A speaker wears a small marker, 15 g, that a camera follows by its infrared flashes at 940 nm. This part closes the marker's end, over the emitters and the microphone. It should look dark, let the flashes out in all directions and survive a fall to the floor.

Distances run from the edge of the marker's two body shells, outward:

- Body outline at the edge: 27.6 x 9 mm, its long edges rounded by 0.5 mm, to be continued flush.
- Shell tongues reach out 2.6 mm, 25.1 x 6.5 mm overall, their long edges rounded by 0.55 mm.
- A circuit board, 22.4 mm wide, reaches out 11.0 mm at mid-height.
- A microphone, 4 mm across, sits on the centre line and ends at 12.7 mm. It needs free sound from the end.
- The charging dock's wall stands at 15.2 mm.

Production is 20,000 a year.

Light has to leave through the top, the sides and the end, so the whole end is one cup in a dark polycarbonate that passes infrared. It is also tough enough for falls. A window in an opaque cap would narrow the beam and add a joint.

The cup is 14.4 mm deep and starts 0.1 mm off the shells, so it ends at 14.5, clear of the dock. Its wall is 1.1 mm. That leaves 25.4 x 6.8 mm inside, 0.15 mm round the tongues for glue. The inner end face lies 0.7 mm beyond the microphone.

Three slots, 1.2 x 3.6 mm, let sound in at the end, with 1.2 mm bars between them.

It is drawn along its length with 0.6 degrees of draft, without slides. The end's corners are rounded by 4.4 mm outside, and the long inside corners by 0.55, half the wall, where a fall would otherwise start a crack.

The part in CadQuery (millimetres):

```python
"""Marker cap. x runs along the marker from its middle, with the shells' edge at CAP_X; z runs up from its underside."""

import math
import cadquery as cq

MARKER = (74, 27.6, 9)
MARKER_CORNER = 4.4
MARKER_WALL = 1.1
CAP_X = 22.5
MARKER_BLEND = 0.55


def tan(degrees):
    return math.tan(math.radians(degrees))


def cap_body(inset):
    length, width, high = MARKER
    start, end = CAP_X + 0.1, length / 2 - inset
    across, up = width - 2 * inset, high - 2 * inset
    less = (end - start) * tan(0.6)
    return (
        cq.Workplane("YZ", origin=(start, 0, high / 2))
        .rect(across, up)
        .workplane(offset=end - start)
        .rect(across - 2 * less, up - 2 * less)
        .loft(ruled=True)
        .faces(">X")
        .edges("|Z")
        .fillet(MARKER_CORNER - inset)
        .edges()
        .filter(lambda e: e.Center().x > CAP_X + 1 and abs(e.Center().z - high / 2) > 4 - inset)
        .fillet(MARKER_BLEND if inset else 0.5)
    )


# microphone grille
grille = (
    cq.Workplane("YZ", origin=(MARKER[0] / 2 - 2, 0, MARKER[2] / 2))
    .rarray(2.4, 1, 3, 1)
    .rect(1.2, 3.6)
    .extrude(2)
    .edges("|X")
    .fillet(0.55)
)

result = cap_body(0).cut(cap_body(MARKER_WALL)).cut(grille)
```
